Two of these squeeze the arm of a car door check from opposite sides and hold the door by dropping into dips, so 400,000 are needed a year. From the arm's mid-plane, the arm's surface lies 2.5 to 4.15 mm out, with dips whose floor has a 6.6 mm radius, and a spring, which needs at least 7.2 mm, pushes from a wall 20.85 mm out with up to 655 N; the spring has a plug 11.6 by 2.6 mm and 3.8 mm long to hold on by. The part moves in a greased steel room 18.2 mm wide and 14.5 mm deep along the arm, whose two faces across the arm have windows reaching 5.15 mm from the mid-plane; the arm is 12 mm wide, its edges must be kept off the steel, and it drags each part along with about 215 N. Where one of these two faces meets the room's sides, the corners have a 2.8 mm inner radius.

Sliding on a plastic track and in steel calls for acetal, injection moulded. The spring's room leaves 20.85 - 4.15 - 7.2 = 9.5 mm from back to nose.

The nose has a 6 mm radius, so it reaches the bottom of the 6.6 mm dips. The body is 17.95 by 14.25 mm, with 0.25 mm of play, and its 3 mm corners clear the room's 2.8 mm ones. Its sides are 6.8 mm long, and on the thinnest part of the arm they end 2.5 + 2.7 = 5.2 mm from the mid-plane, just short of the windows, so the drag always goes into solid steel.

One wall reaches 4 mm past the nose and guides one edge of the arm with about 0.2 mm of clearance: 0.1 mm at the part's back, and 0.1 mm more from the wall's draft by the height of the arm's edge. The opposite slider is the same part turned round, and guides the other edge. The wall's face is crowned, because the arm is curved.

Two wells beside the nose hold grease. A socket in the back, 11.4 by 2.4 mm, grips the spring's plug.

CAD program (CadQuery, mm):

```python
"""Slider. Its back is at z = 0 and its nose points up; the arm runs along y."""

import math

import cadquery as cq

ARM_W = 12
DRAFT = 1
CUP_T = 1.9
CUP_W = 22
CUP_H = 14.5
ROOM_W = CUP_W - 2 * CUP_T
PLAY = 0.25
SLIDER_L, SLIDER_W, SLIDER_H, SLIDER_LAND, SLIDER_CORNER = ROOM_W - PLAY, CUP_H - PLAY, 9.5, 6.8, 3
NOSE_R, NOSE_W, NOSE_END = 6, 6.4, 5.7
GUIDE_W, GUIDE_LAP, GUIDE_PLAY, GUIDE_R = 8, 4, 0.1, 25
WELL_L, WELL_W, WELL_DEPTH, WELL_R = 11, 2, 4.3, 0.6  # grease wells beside the nose
SOCKET_L = 11.4
SOCKET_W = 2.4
SOCKET_DEPTH = 5.6

# the land runs between the steel room's two windowed faces
land = (
    cq.Workplane("XY")
    .placeSketch(cq.Sketch().rect(SLIDER_L, SLIDER_W).vertices().fillet(SLIDER_CORNER))
    .extrude(SLIDER_LAND, taper=DRAFT / 2)
)

# one crowned wall guides an edge of the arm; the opposite slider's guides the other
crown_x = ARM_W / 2 + GUIDE_PLAY
crown_end_x = crown_x + GUIDE_R - math.sqrt(GUIDE_R**2 - (GUIDE_W / 2) ** 2)
guide = (
    cq.Workplane("XY")
    .moveTo(SLIDER_L / 2, -GUIDE_W / 2)
    .lineTo(SLIDER_L / 2, GUIDE_W / 2)
    .lineTo(crown_end_x, GUIDE_W / 2)
    .threePointArc((crown_x, 0), (crown_end_x, -GUIDE_W / 2))
    .close()
    .extrude(SLIDER_H + GUIDE_LAP, taper=DRAFT / 2)
)

nose_base = SLIDER_H - NOSE_R
nose_side = nose_base + math.sqrt(NOSE_R**2 - (NOSE_W / 2) ** 2)
nose = (
    cq.Workplane("YZ", origin=(-NOSE_END, 0, 0))
    .moveTo(-NOSE_W / 2, nose_base)
    .lineTo(NOSE_W / 2, nose_base)
    .lineTo(NOSE_W / 2, nose_side)
    .threePointArc((0, SLIDER_H), (-NOSE_W / 2, nose_side))
    .close()
    .extrude(NOSE_END + (SLIDER_L + ARM_W) / 4)
)

wells = (
    cq.Workplane("XY", origin=(0, 0, SLIDER_LAND))
    .rarray(1, NOSE_W + WELL_W, 1, 2)
    .slot2D(WELL_L, WELL_W)
    .extrude(-WELL_DEPTH, taper=DRAFT)
    .faces("<Z")
    .edges()
    .fillet(WELL_R)
)

# the spring block's tight plug shuts this socket; the rest of its seat is solid
socket = (
    cq.Workplane("XY")
    .slot2D(SOCKET_L, SOCKET_W)
    .extrude(SOCKET_DEPTH, taper=DRAFT)
    .faces(">Z")
    .edges()
    .fillet(WELL_R)
)

result = land.union(guide).union(nose).cut(wells).cut(socket)
```
